- Forms one side of a folding corkscrew's handle. Two are needed per tool, 600,000 a year, with a 2.4 mm slot between them for spring, worm and knife.
- Datum: lever pivot at (0, 0), X toward the knife pivot, Y toward the handle's back; mm.
- Carries a 2.5 rivet at the datum; 2.3 rivet ends at (2, 5.4) for the spring, (28, -0.2) for the worm and (96.5, 0) for the knife; and a 2.2 pin end at (83.9, 6.3).
- Must cover the shut knife's tip at (57, 16.4) and clear the worm's last coil, whose crest is at (81.6, -0.5).
- Must stop the lever's web, whose inner face when shut rises at 7.3° through (29.3, -4.2). Must stop it again after 160°, when the web's end is at (-6, 6.9).
- Cork and spring together load the worm rivet with up to 700 N, shared by both plates.
- Wet hands, wine, damp pockets.

The plate has to be stiff, rustproof and cheap in large numbers, so it is flat 420 strip, 1 mm thick, pierced and blanked, then hardened, brushed and passivated. Being flat with plain holes, one shape serves both sides.

The worm rivet bears on it with 700 / (2 × 1 × 2.3) = 152 MPa. At least 2.5 mm of metal is left between any hole and the edge.

The back is an arc of 110 mm radius, which covers the knife's tip by 1.4 mm. The inner edge is hollowed to 93 mm radius and passes about 1 mm above the last coil's crest.

Below the worm's hole the plate widens into a lobe with a 4 mm corner radius, on which the shut lever's web lands. A step in the nose, at X = -5.6, catches the web's end when the lever is fully open.

CAD program (CadQuery, mm):

```python
"""Side plate."""

import cadquery as cq

BLADE_PIVOT = cq.Vector(96.5, 0)
WORM_PIVOT, SPRING_PIVOT = cq.Vector(28, -0.2), cq.Vector(2, 5.4)  # behind the shut lever
HOLE_D = 2.7
JOURNAL_D = 3
SPIGOT_D = 2.3
PLATE_T = 1
BACK_R, BELLY_R = 110, 93
NOSE_TOP, NOSE_WAIST, NOSE_TIP, NOSE_FOOT = (-5.6, 7.2), (-5.6, 4.7), (-7.4, -0.5), (-1, -6.2)  # the step stops the open lever's web
BACK_END, BUTT_TIP = (100, 3), (102.5, -1.7)
BELLY_START, BELLY_END = (34, 6.9), (96.2, -6.9)
LOBE_CORNER, LOBE_R = (33, -3.8), 4  # the lobe carries the worm and stops the shut lever
BLADE_TIP = cq.Vector(-39.5, 16.4)
EDGE_ANGLE = -20
CHOIL = 1.2
STOP_AT = 14  # the shut blade's heel lands on the stop pin, so far from its pivot


def round_corners(body, *corners):
    for point, radius in corners:
        body = body.edges("|Z").edges(cq.selectors.NearestToPointSelector((*point, 0))).fillet(radius)
    return body


EDGE = cq.Plane.XY(origin=BLADE_TIP).rotated((0, 0, EDGE_ANGLE))  # X along the blade's edge, Y toward its spine
STOP_PIN = BLADE_PIVOT + EDGE.toWorldCoords((EDGE.toLocalCoords(cq.Vector()).x - STOP_AT, CHOIL - JOURNAL_D / 2))

plate = (
    cq.Workplane("XY")
    .workplane(offset=-PLATE_T / 2)
    .moveTo(*NOSE_TOP)
    .radiusArc(BACK_END, BACK_R)
    .threePointArc(BUTT_TIP, BELLY_END)
    .radiusArc(BELLY_START, -BELLY_R)
    .lineTo(*LOBE_CORNER)
    .lineTo(*NOSE_FOOT)
    .threePointArc(NOSE_TIP, NOSE_WAIST)
    .close()
    .extrude(PLATE_T)
)
plate = round_corners(plate, (LOBE_CORNER, LOBE_R), (BELLY_START, 2), (NOSE_WAIST, 3), (NOSE_TOP, 0.4))
plate = (
    plate.faces(">Z")
    .workplane(origin=(0, 0, 0))
    .hole(HOLE_D)
    .pushPoints([SPRING_PIVOT, WORM_PIVOT, BLADE_PIVOT, STOP_PIN])
    .hole(SPIGOT_D)
)

result = plate
```
